The countershaft of our lapping machine runs at its upper end in a 6209 ball bearing, 45 x 85 x 19 mm. It drops from above into the bed, a 25 mm plate, onto a shoulder of 76 mm bore. Its outer ring is a sliding fit and ends flush with the bed's top. Design the part that keeps it from rising.

Datum: the shaft's axis and the bed's top face.

- The bed has four M6 threads on a 106 mm circle, 45° off its axes.
- A pinion's neck, 56 mm across, turns inside; from 8 mm up it is 66 mm.
- A guard sheet on the bed leaves a 127 mm opening.

One wheel is shifted along its pinion. At an estimated 100 N·m and 186 mm radius, 540 N with friction of 0.2 pulls it up with 110 N. Grease, no slurry. We need 60 a year.

The bearing's outer ring is flush with the bed, so a flat ring can lie on both without a step. I cut it by laser from 5 mm S235, tumble it and blacken it; at 60 a year that needs no tooling.

The 76 mm bore matches the shoulder under the bearing. It covers 4.5 mm of the outer ring all round and stays 10 mm clear of the turning neck. The 66 mm hub above could pass through it too, so height is not critical.

Four 6.6 mm holes on the 106 mm circle take M6 screws, which share the 110 N at 28 N each. The outside is 124 mm: that leaves 5.7 mm of steel beyond the holes and 1.5 mm to the guard sheet.

The part in CadQuery (millimetres):

```python
"""Counter retainer."""

import cadquery as cq

CLEAR = {3: 3.4, 4: 4.5, 5: 5.5, 6: 6.6, 8: 9, 10: 11, 12: 13.5, 16: 17.5}

COUNTER_CAP_SCREWS = (4, 53, 45)  # count, radius, start angle
RETAINER_T = 5
COUNTER_RETAINER = (76, 124)

count, r, start = COUNTER_CAP_SCREWS

result = (
    cq.Workplane("XY")
    .circle(COUNTER_RETAINER[1] / 2)
    .circle(COUNTER_RETAINER[0] / 2)
    .extrude(RETAINER_T)
    .faces(">Z")
    .workplane(origin=(0, 0, RETAINER_T))
    .polarArray(r, start, 360, count)
    .hole(CLEAR[6])
)
```
